A soft foam armrest pad on a wheelchair needs a bearer between it and a narrow metal frame. The datum is the knee, the line where the pad's level part turns down by 42° toward the front; distances are along the underside of your part.

The frame is 15 mm thick and touches in two places only. Its edges are rounded to 5 mm, so both seats are flat over just the middle 5 mm of its thickness. The level seat lies 143 to 193 mm behind the knee, with M4 threads at 152 and 178. The sloping seat lies 39 to 52 mm ahead of it, with an M4 thread at 44, square to the slope. At 55 the frame rises square to the slope, out of a 2.5 mm fillet.

The pad is 48 mm wide along the level part and 51 at its front end, reaches from 250 behind the knee to 54 ahead, and is glued on. It can't carry anything itself. Riders push themselves up on it with 500 N anywhere along its length, the rear end included. The edges are in reach of hands. 1,000 a year, used outdoors.

The rear end decides the thickness. It overhangs the frame by 57 mm, so 500 N there bends the strip with 28.5 N m. At 46 mm wide and 6 mm thick, with the lower edges rounded, that is 28,500 / 271 = 105 MPa; 5052-H32 yields at about 160. A 4 mm strip, rounded alike, would see 238. The open span between the two seats is milder, about 80 MPa at most.

It is laser cut, its lower edges are rounded with a cutter while it is still flat, and it is bent once at the knee, with a 10 mm inside radius that this alloy takes at 6 mm. Powder coating protects it and matches the frame.

The strip is 46 mm wide, so the pad stands out 1 mm on each side along the level part and 2.5 at the front end. It covers only the top: fingers that curl under it meet the strip's lower edges. Its rear corners are rounded to 14 mm.

The lower edges are therefore rounded by 2 mm all round. Square ones would be too sharp for those fingers, and the front one would run 0.5 mm into the frame's fillet, so that the strip couldn't lie flat on the sloping seat. With the round, its flat underside ends at 52 mm, and the fillet starts at 52.5. The rounding adds only 2 MPa to the stress at the rear end. The other edges, which the model leaves square, are broken before coating.

Three 4.5 mm holes, drilled square to the surface they lie in, match the frame's threads. The screws go in from above before the pad is glued on. They also keep the strip from tipping sideways off the 5 mm flat: 500 N at its edge, 23 mm from the middle, pulls on them with 500 × 20.5 / 2.5 = 4,100 N in all, and a single M4 screw of class 8.8 bears 5,100.

The part in OpenSCAD (millimetres):

```openscad
// Armrest strip. x points forward, y up and z across. The origin is the pivot of the arm that carries the frame; the knee lies at (192, 332).

$fn = 96;
eps = 0.01;

CLEAR = 4.5;  // for M4
PIVOT = [114, 305];
REST_W = 46;
REST_SHEET = 6;
REST_BEND = 10;
LOWER_ROUND = 2;
REST_Z = 637;
REST_BACK = 56;
REST_KNEE = 306;
REST_SLOPE = 42;
REST_NOSE = 54;
BACK_ROUND = 14;
STRIP_SEATS = [128, 154];
NOSE_SEAT = REST_NOSE - 10;

knee = [REST_KNEE, REST_Z] - PIVOT;
back = REST_BACK - PIVOT[0];
setback = REST_BEND * tan(REST_SLOPE / 2);  // from the knee to where the bend starts and ends

// The lower edges are rounded for fingers and to clear the frame's fillet; the others are broken before coating
module edge_profile(length) {
    hull() {
        square([eps, REST_SHEET]);
        translate([length - LOWER_ROUND, LOWER_ROUND]) circle(LOWER_ROUND);
        translate([length - 1, REST_SHEET - 1]) square(1);
    }
}

// Section across the strip: x is the height above the underside, y runs across
module section() {
    rotate(-90) hull() {
        edge_profile(REST_W / 2);
        mirror([1, 0]) edge_profile(REST_W / 2);
    }
}

module along_x(length) {
    rotate([90, 0, 90]) linear_extrude(length) section();
}

module flat() {
    hull() {
        for (side = [-1, 1])
            translate([back + BACK_ROUND, knee[1], side * (REST_W / 2 - BACK_ROUND)])
                rotate([-90, 0, 0]) rotate_extrude() edge_profile(BACK_ROUND);
        translate([knee[0] - setback, knee[1], 0]) along_x(eps);
    }
}

module bend() {
    translate([knee[0] - setback, knee[1] - REST_BEND, 0])
        rotate([0, 0, 90 - REST_SLOPE])
            rotate_extrude(angle = REST_SLOPE)
                translate([REST_BEND, 0]) section();
}

// The sloping frame has its origin at the knee and x down the slope
module on_slope() {
    translate([knee[0], knee[1], 0]) rotate([0, 0, -REST_SLOPE]) children();
}

module nose() {
    start = setback - eps;
    on_slope() translate([start, 0, 0]) intersection() {
        along_x(REST_NOSE - start + 1);
        translate([0, 0, -REST_W / 2 - 1])
            linear_extrude(REST_W + 2) edge_profile(REST_NOSE - start);
    }
}

module screw_hole() {
    translate([0, -1, 0]) rotate([-90, 0, 0]) cylinder(d = CLEAR, h = REST_SHEET + 2);
}

difference() {
    union() {
        flat();
        bend();
        nose();
    }
    for (x = STRIP_SEATS)
        translate([x - PIVOT[0], knee[1], 0]) screw_hole();
    on_slope() translate([NOSE_SEAT, 0, 0]) screw_hole();
}
```
